This handle carries a kettle's jug, the lid's hinge and a steam switch with live terminals. Radii are from the jug's axis, heights from the jug's underside. The jug's wall, 44.3 mm in radius at 150.5 mm, leans inward 6.7 degrees. Two M3 tapped posts there, 9 mm apart, stand 6.3 mm off it; a screw from below holds the foot at radius 45, height 8. The handle must clear the rolled bead round the jug's foot, 58.8 mm in radius and 20 to 22.8 mm high, and the bottom cover under it, 57.3 mm in radius, which the foot enters by a notch 7.6 mm wide, open from height 14.4 up. Steam leaves a 5.3 mm square port at 167.2 mm through the 4 mm bore of a soft seal, 2 mm thick, to be squeezed by a fifth. The switch's 8.5 mm snout, with an O-ring, lies level at 165 mm and ends at radius 63.3; a 2.9 mm tapping screw holds the switch at radius 83, height 137.5. The lid turns 100 degrees on a 2 mm pin at radius 57.5, height 174, and its two arms then press up with 76 N, 13 mm inside the pin. Two 2 mm wires run down to the foot, and a separate cover closes the back. The grip is pulled up with 40 N at radius 88. Condensate must stay off the terminals. Yearly need: 200,000.

Live terminals inside call for flame-retardant polypropylene, injection moulded in a tool that parts on the middle plane, with slides for the rooms toward the shell and the cover, one from above for the cover's lower snap grooves, and one from below for the drains and the screw hole at the foot.

One block at the head does several jobs. A straight 4 mm duct leads steam to the switch, stops 1.6 mm from the wall to squeeze the seal, and carries the pin's bearing and the lid's stop, so the lid loads the handle and not the cover. The snout plugs an 8.7 mm bore in a bulkhead; a 20 degree lead-in keeps its O-ring from being cut.

In front of the bulkhead a shelf slopes toward the jug. Water runs from it into two gutters, with the wires between them behind 1.4 mm ribs, and out through two 4 mm holes in the heel.

A cross-shaped window lets the wires through, and then takes steel sleeves on the posts. At 40 N they press on the plastic with about 3 MPa.

The model, in FreeCAD:

```python
"""Handle."""

import FreeCAD as App
import Part
from FreeCAD import Vector
from math import atan, copysign, cos, degrees, dist, pi, radians, sin, tan

X, Y, Z = Vector(1, 0, 0), Vector(0, 1, 0), Vector(0, 0, 1)

SHEET, WALL, PLAY, DRAFT = 0.5, 2, 0.3, 0.6
TAPPER = 2.9
PILOT = 2.3
SEAM_Z = 20
FOOT_R, KNEE, NECK = 57, (54.5, 63), (41.9, 170.6)
TAPER = degrees(atan((KNEE[0] - NECK[0]) / (NECK[1] - KNEE[1])))
BEAD_R = 1.4
PORT_Z = 167.2
PORT_R = 1.5
BORE = 4
DRAIN_D = 2
BOWL = [(44.5, 0), (55.2, 7.5), (57.3, SEAM_Z)]
HALF = 12
HEEL_Z, GRIP_END, SPINE = 15, 62.5, 6.5
GAP = [(59, 144.6), (64.8, 142.9), (82.5, 119), (86.6, 88)]  # under the grip, from the spine on
SEAM = [(40, 171.7), (50, 171.5), (60, 170.2), (70.3, 166), (79.3, 159.6), (87.5, 149.8), (93.8, 136.4), (98.5, 119), (100.9, 99), (101.5, 81), (101.6, 55)]
CROWN = (10.3, 10, 9.3, 8.7, 8, 7.4, 7, 6.8, 6.7, 6.7, 6.7)  # the cover's height over each point of the seam
ANCHOR_Z, ANCHOR_Y, ANCHOR_L, FLAT_H = 150.5, 4.5, 6, 0.3  # both anchors stand on a flat that is pressed out of the shell
SLEEVE_D = 4
SLEEVE_L = 2
SEAL_GAP = 1.6
BULKHEAD_X, SHELF_Z, SHELF_T = 63.3, 157.7, 1.5  # they part the wet hinge room from the switch's room
DUCT_W, CHAMBER_X = 6.6, 59.6  # steam duct, and the chamber before the bimetal
WAY_W, WAY_Z, RIB_T = 4.4, 146.8, 1.4  # the wires' way down the spine, between two gutters
WEEP_Y, WEEP_X, HEEL_DRAIN, HEEL_DRAIN_D = 7.2, 47.5, (60.8, 5.9), 4  # where water enters and leaves the gutters
TAIL_Z, PILOT_L = 8, 8.1
TAIL = Vector(45, 0, TAIL_Z)  # screw at the spine's foot
SWITCH_EAR = Vector(83, 0, 137.5)
SNOUT = Vector(BULKHEAD_X, 0, 165)  # the switch's steam end, which plugs the bulkhead and ends flush with it, clear of the lid's goosenecks
SNOUT_D = 8.5
COLLAR_L = 3.1
SEAT_R, LEAD_L, LEAD_ANGLE = SNOUT_D / 2 + 0.1, 1, 20  # that bore, and the O-ring's lead-in at its mouth
SNAPS = [(70.8, 158.8), (96, 103), (96, 73)]
BARB_D = 4
BARB = 0.65
CHANNEL = 9.3  # half the width inside the grip at x = 45
HINGE = Vector(57.5, 0, 174)
PIN_HOLE = 2.2
KNUCKLE_R = 2.2
STOP_X, STOP_L, STOP_W, STOP_T = 43.5, 6, 9.8, 2.5  # the handle's open stop


def wall_x(z, off=0):
    return KNEE[0] - (z - KNEE[1]) * tan(radians(TAPER)) + off, z


def on_wall(z):
    """A frame on the shell's cone: z stands out of the steel, x runs down it."""
    return App.Placement(Vector(wall_x(z)[0], 0, z), App.Rotation(Y, 90 - TAPER))


def pilot(point, way, depth, d=PILOT + 0.1):
    """A cored hole that runs from point along way."""
    return Part.makeCone(d / 2, d / 2 - depth * tan(radians(DRAFT)), depth, point, way)


def drafted(base, across, width, height, way, taper):
    """A rectangle around base, its width along across, drawn out by way; each of its sides leans in by taper."""
    up = way.cross(across).normalize()
    less = 2 * way.Length * tan(radians(taper))
    ends = []
    for at, w, h in ((base, width, height), (base + way, width - less, height - less)):
        a, b = across * (w / 2), up * (h / 2)
        ends.append(Part.makePolygon([at - a - b, at + a - b, at + a + b, at - a + b, at - a - b]))
    return Part.makeLoft(ends, True)


def polygon_face(points):
    return Part.Face(Part.makePolygon([*points, points[0]]))


def prism(*corners):
    """A side view, drawn through in y."""
    return polygon_face([Vector(x, 60, z) for x, z in corners]).extrude(Vector(0, -120, 0))


def both_sides(half):
    """A half and its mirror image across y = 0."""
    return half.fuse(half.mirror(Vector(0, 0, 0), Y))


def line(start, end):
    return Part.LineSegment(start, end).toShape()


def end_tangent(edge):
    return edge.tangentAt(edge.LastParameter)


def arc_on(edge, end):
    """An arc that goes on smoothly from an edge to the point end."""
    start, along = edge.valueAt(edge.LastParameter), end_tangent(edge)
    chord = end - start
    length = chord.Length
    middle = start + (along * length + chord) * (length / (2 * (length + along.dot(chord))))
    return Part.Arc(start, middle, end).toShape()


def vessel(off):
    """All that lies inside the shell's outer face, grown by off."""
    top = Vector(0, *wall_x(190, off))
    foot = Vector(0, FOOT_R + off, SEAM_Z + 2)
    wall = line(top, Vector(0, *wall_x(KNEE[1], off)))
    rest = Part.makePolygon([foot, Vector(0, FOOT_R + off, 0), Vector(0, 0, 0), Vector(0, 0, 190), top])
    outline = Part.Wire([wall, arc_on(wall, foot), *rest.Edges])
    return Part.Face(outline).revolve(Vector(0, 0, 0), Z, 360)


FLAT = on_wall(ANCHOR_Z) * App.Placement(Vector(0, 0, FLAT_H), App.Rotation())


def over_seam():
    """All that lies on the cover's side of the seam."""
    corners = [SEAM[-1], (101, -40), (190, -40), (190, 260), (0, 260), (0, SEAM[0][1]), SEAM[0]]
    rest = Part.makePolygon([Vector(x, 60, z) for x, z in corners])
    outline = Part.Wire([SEAM_LINE.translated(Vector(0, 60, 0)), *rest.Edges])
    return Part.Face(outline).extrude(Vector(0, -120, 0))


def end_cut(x, z):
    """All that lies under an end of the handle, which is crowned for draft."""
    crown = Part.makeCylinder(150, 90, Vector(x - 45, 0, z + 150), X)
    return Part.makeBox(80, 40, 20, Vector(x - 40, -20, z - 18)).cut(crown)


def at_end(edge, z):
    return all(z - 0.1 < v.Z < z + 1 for v in edge.Vertexes) and 30 < edge.CenterOfMass.x < 140


def channel(x):
    return CHANNEL + (x - 45) * tan(radians(DRAFT))


def wedge(back, front):
    """A slab through the handle, this wide to each side at x = 0 and at x = 180."""
    corners = [Vector(0, -back, 0), Vector(180, -front, 0), Vector(180, front, 0), Vector(0, back, 0)]
    return polygon_face(corners).extrude(Vector(0, 0, 250))


def rounded(before, corner, after, radius):
    """The points where the arc in a corner starts and ends."""
    back = (before - corner).normalize()
    onward = (after - corner).normalize()
    reach = radius / tan(back.getAngle(onward) / 2)
    return corner + back * reach, corner + onward * reach


def handle_form(inset, spine=True):
    """Spine and grip as one solid, inset from their outside; it runs on past the shell and the seam."""
    corners = [Vector(x, 0, z) for x, z in [(67, 5), (67, 39), wall_x(55, SPINE + 0.5), wall_x(137, SPINE - 0.2)]]
    under = [Vector(x, 0, z) for x, z in GAP]
    first = last = corners[0]
    gap = []
    for k in (1, 2):
        start, end = rounded(corners[k - 1], corners[k], corners[k + 1], 20)
        gap.append(line(last, start))
        gap.append(arc_on(gap[-1], end))
        last = end
    gap.append(line(last, corners[3]))
    gap.append(arc_on(gap[-1], under[0]))
    front = [Vector(25, 0, 220), Vector(25, 0, 5)]
    if not spine:
        first = under[0] - end_tangent(gap[-1]) * 30
        gap = [line(first, under[0])]
        front = [Vector(first.x, 0, 220)]
    for point in under[1:]:
        gap.append(arc_on(gap[-1], point))
    tail = under[-1] + end_tangent(gap[-1]) * 33
    rest = Part.makePolygon([under[-1], tail, Vector(150, 0, tail.z), Vector(150, 0, 220), *front, first])
    outline = Part.Wire(gap + rest.Edges)

    depth = HALF - inset
    middle = outline.makeOffset2D(-inset, join=2).Wires[0] if inset else outline
    side = outline.makeOffset2D(-inset - depth * tan(radians(3)), join=2).Wires[0].translated(Vector(0, -depth, 0))
    half = Part.makeLoft([middle, side], True)
    flank = min(half.Faces, key=lambda f: f.CenterOfMass.y)
    edges = [e for e in flank.Edges if 40 < e.CenterOfMass.x < 100 and 10 < e.CenterOfMass.z < 160]
    return both_sides(half.makeFillet(7.5 - inset, edges))


def shelf(x, down=0):
    """A point on the hinge room's floor, which falls toward the shell."""
    return x, SHELF_Z + (x - HINGE.x) * tan(radians(TAPER)) - down


def spine_room():
    """Open toward the shell: the hinge room, which drains into two gutters, and between these the wires' way, roofed by the shelf."""
    deep = FLAT_H + ANCHOR_L + PLAY
    room = prism((0, HEEL_Z + 1.5), (70, HEEL_Z + 2.4), (70, 100), wall_x(135, deep), wall_x(ANCHOR_Z + 4.2, deep), (0, ANCHOR_Z + 4.8))
    room = room.fuse(prism(shelf(30), shelf(BULKHEAD_X + 0.2), (BULKHEAD_X + 0.2, 200), (30, 200)))
    for y in (-WEEP_Y - 2, WEEP_Y + 2):
        room = room.fuse(drafted(Vector(WEEP_X, y, SHELF_Z - 2), Y, 4, 6, Vector(-17, 0, 0), -DRAFT))
    for y in (-(WAY_W + RIB_T) / 2, (WAY_W + RIB_T) / 2):
        room = room.cut(drafted(Vector(67, y, 0), Y, RIB_T, 2 * (WAY_Z - 0.7), Vector(-30, 0, 0), 0.55))
    return room.common(handle_form(WALL - 0.2).common(wedge(10.3, 8.4)))


def grip_side():
    """The side view of the switch's room."""
    back, wall, end = BULKHEAD_X + WALL - 0.2, (FLAT_H + ANCHOR_L + SLEEVE_L) / cos(radians(TAPER)), GRIP_END + WALL
    return prism((back, 210), shelf(back, SHELF_T), shelf(wall_x(SHELF_Z - 2, wall)[0], SHELF_T), wall_x(140, wall), (60, end + 0.7), (160, end - 0.6), (160, 210))


def grip_room():
    """The switch's dry room under the cover."""
    return handle_form(WALL - 0.2, False).common(grip_side()).common(wedge(channel(0), channel(180)))


SEAM_AT = [float(sum(dist(a, b) for a, b in zip(SEAM[:k], SEAM[1 : k + 1]))) for k in range(len(SEAM))]  # the spline's parameter at each point
seam_curve = Part.BSplineCurve()
seam_curve.interpolate(Points=[Vector(x, 0, z) for x, z in SEAM], Parameters=SEAM_AT)
SEAM_LINE = seam_curve.toShape()


def head_window():
    """A cross in the handle's front wall: the harness passes it with its receptacles on, and then the sleeves stand in its arms."""
    z = FLAT.multVec(Vector(0, 0, ANCHOR_L + SLEEVE_L / 2)).z
    r = (SLEEVE_D + 0.8) / 2
    low_left, low_right = Vector(38, -ANCHOR_Y, z - r), Vector(38, ANCHOR_Y, z - r)
    top_left, top_right = Vector(38, -ANCHOR_Y, z + r), Vector(38, ANCHOR_Y, z + r)
    slot = Part.Wire(
        [
            line(low_left, low_right),
            Part.Arc(low_right, Vector(38, ANCHOR_Y + r, z), top_right).toShape(),
            line(top_right, top_left),
            Part.Arc(top_left, Vector(38, -ANCHOR_Y - r, z), low_left).toShape(),
        ]
    )
    arms = Part.Face(slot).extrude(Vector(16, 0, 0))
    return arms.fuse(Part.makeBox(16, WAY_W, z + 3.1 - WAY_Z, Vector(38, -WAY_W / 2, WAY_Z)))


def steam_chamber():
    """The seat of the switch's snout, and before it the room where the duct ends, open below."""
    lead = Part.makeCone(SEAT_R, SEAT_R + LEAD_L * tan(radians(LEAD_ANGLE)), LEAD_L, SNOUT + Vector(COLLAR_L - LEAD_L, 0, 0), X)
    return Part.makeCylinder(SEAT_R, 10, Vector(CHAMBER_X, 0, SNOUT.z), X).fuse(lead)


def hinge_post():
    """Bulkhead and steam duct; the duct carries the lid's bearing and its open stop."""
    thick = WALL - 0.25
    post = both_sides(drafted(Vector(BULKHEAD_X + thick / 2, 0, HINGE.z), X, thick, 40, Vector(0, -HALF, 0), 0.55))
    post = post.common(cover_form(WALL + 0.15))
    for width, low, high in ((2.2, SHELF_Z - 2, PORT_Z), (DUCT_W, PORT_Z - 3.6, PORT_Z + 3.6), (4.2, PORT_Z, HINGE.z + KNUCKLE_R + 0.25)):
        post = post.fuse(drafted(Vector(BULKHEAD_X + 0.25, 0, (low + high) / 2), Y, width, high - low, Vector(-23, 0, 0), 0.55))
    for place in (
        on_wall(PORT_Z) * App.Placement(Vector(0, 0, SEAL_GAP), App.Rotation()),
        App.Placement(Vector(HINGE.x, 0, SHELF_Z - SHELF_T / 2), App.Rotation(Y, -TAPER)),
    ):
        room = Part.makeBox(200, 200, 200, Vector(-100, -100, 0))
        room.Placement = place
        post = post.common(room)

    corner_r, length = PORT_R - 0.7, CHAMBER_X + 0.2 - NECK[0]
    h = BORE / 2 - corner_r
    core = Part.makePolygon([Vector(NECK[0], y, PORT_Z + 0.1 + z) for y, z in ((-h, -h), (h, -h), (h, h), (-h, h), (-h, -h))])
    mouth = core.makeOffset2D(corner_r).Wires[0]
    inner = core.makeOffset2D(corner_r - length * tan(radians(0.55))).Wires[0].translated(Vector(length, 0, 0))
    bore = Part.makeLoft([mouth, inner], True)

    stop = both_sides(
        drafted(Vector(STOP_X + STOP_L / 2, 0, HINGE.z + KNUCKLE_R + STOP_T / 2), X, STOP_L, STOP_T, Vector(0, -STOP_W / 2, 0), 0.55)
    )
    collar = Part.makeCylinder(SNOUT_D / 2 + 1.2, 1.5, Vector(BULKHEAD_X + COLLAR_L - 1.5, 0, SNOUT.z), X)
    knuckle = Part.makeCylinder(KNUCKLE_R, DUCT_W, Vector(HINGE.x, -DUCT_W / 2, HINGE.z), Y)
    pin = Part.makeCylinder(PIN_HOLE / 2, 2 * HALF, Vector(HINGE.x, -HALF, HINGE.z), Y)
    return post.cut(bore).fuse(stop).fuse(collar).fuse(knuckle).cut(pin)


def heel_drains():
    return [pilot(Vector(HEEL_DRAIN[0], y, TAIL_Z - 3), Z, 13, HEEL_DRAIN_D + 0.2) for y in (-HEEL_DRAIN[1], HEEL_DRAIN[1])]


def grip_drains():
    """Two notches in the grip's floor that let condensate out."""
    return [drafted(Vector(SEAM[-1][0] - DRAIN_D, y, GRIP_END), Y, DRAIN_D, 6, Vector(5, 0, 0), -1) for y in (-4, 4)]


def snap_groove(at, way, half):
    """The grooves that the barbs of both sides drop into; they run out along way, for their slide."""
    base = Vector(at[0], 0, at[1]) - way * (BARB_D / 2 + 0.2)
    return drafted(base, Y, 2 * half, BARB_D + PLAY, way * 120, -0.55)


def snap_grooves():
    """The upper pair holds the cover down, the lower pair holds it in; its lip is cut back where it would run out thin."""
    top, middle, low = SNAPS
    upper, lower = (snap_groove(at, way, channel(at[0]) + BARB + 0.05) for at, way in ((top, X), (low, Z)))
    return [upper, lower, snap_groove((middle[0] + 3, middle[1] + 7), Z, channel(low[0]) + BARB + 0.2)]


def oval(at, up, high, inset):
    """The section of the cover, fuller than an ellipse; the seam is at the height of the point at."""
    full = lambda v: copysign(abs(v) ** 0.78, v)
    turns = [pi * (k + 0.5) / 10 for k in range(20)]
    points = [at + Y * ((HALF + 0.05 - inset) * full(sin(a))) + up * (-1.5 - (high + 1.5 - inset) * full(cos(a))) for a in turns]
    curve = Part.BSplineCurve()
    curve.interpolate(Points=points, PeriodicFlag=True, Parameters=[float(k) for k in range(21)])
    return Part.Wire([curve.toShape()])


def cover_form(inset):
    """The handle's back: ovals along the seam."""
    ovals = []
    for (x, z), high, at in zip(SEAM, CROWN, SEAM_AT):
        up = SEAM_LINE.tangentAt(at).cross(Y)
        ovals.append(oval(Vector(x, 0, z), up, high, inset))
    return Part.makeLoft(ovals, True, False, False, 8)


handle = handle_form(0).cut(end_cut(55, HEEL_Z)).cut(end_cut(115, GRIP_END))
handle = handle.makeFillet(2.5, [e for e in handle.Edges if at_end(e, HEEL_Z) or at_end(e, GRIP_END)])
handle = handle.cut(vessel(0.05)).cut(over_seam())
bead_h = 2 * (BEAD_R + PLAY)
handle = handle.cut(  # room for the bead
    Part.makeCylinder(FOOT_R + 2 * (BEAD_R - SHEET) + PLAY, bead_h, Vector(0, 0, SEAM_Z - PLAY + bead_h), -Z)
)
handle = handle.cut(Part.makeCylinder(BOWL[2][0] + 0.2, SEAM_Z, Vector(0, 0, SEAM_Z), -Z))  # and for the bottom cover
tail = (  # tail that reaches into the bottom cover
    polygon_face([Vector(x, y, HEEL_Z - 1) for x, y in [(TAIL.x, -3.3), (60, -3.45), (60, 3.45), (TAIL.x, 3.3)]])
    .extrude(Vector(0, 0, 5.4))
    .cut(end_cut(55, HEEL_Z))
)
handle = handle.fuse(tail).fuse(Part.makeCylinder(3.2, HEEL_Z + 2.3 - TAIL_Z, TAIL))
handle = handle.cut(spine_room()).cut(grip_room())
handle = handle.fuse(hinge_post())
boss = Part.makeCone(TAPPER, TAPPER + 14 * tan(radians(DRAFT)), 14, SWITCH_EAR, -X)
handle = handle.fuse(handle_form(1).common(boss))  # screw boss for the switch
for tool in [
    pilot(SWITCH_EAR, -X, PILOT_L),
    pilot(TAIL, Z, PILOT_L),
    head_window(),
    steam_chamber(),
    *grip_drains(),
    *heel_drains(),
    *snap_grooves(),
]:
    handle = handle.cut(tool)

result = handle.removeSplitter()
Part.show(result)
```
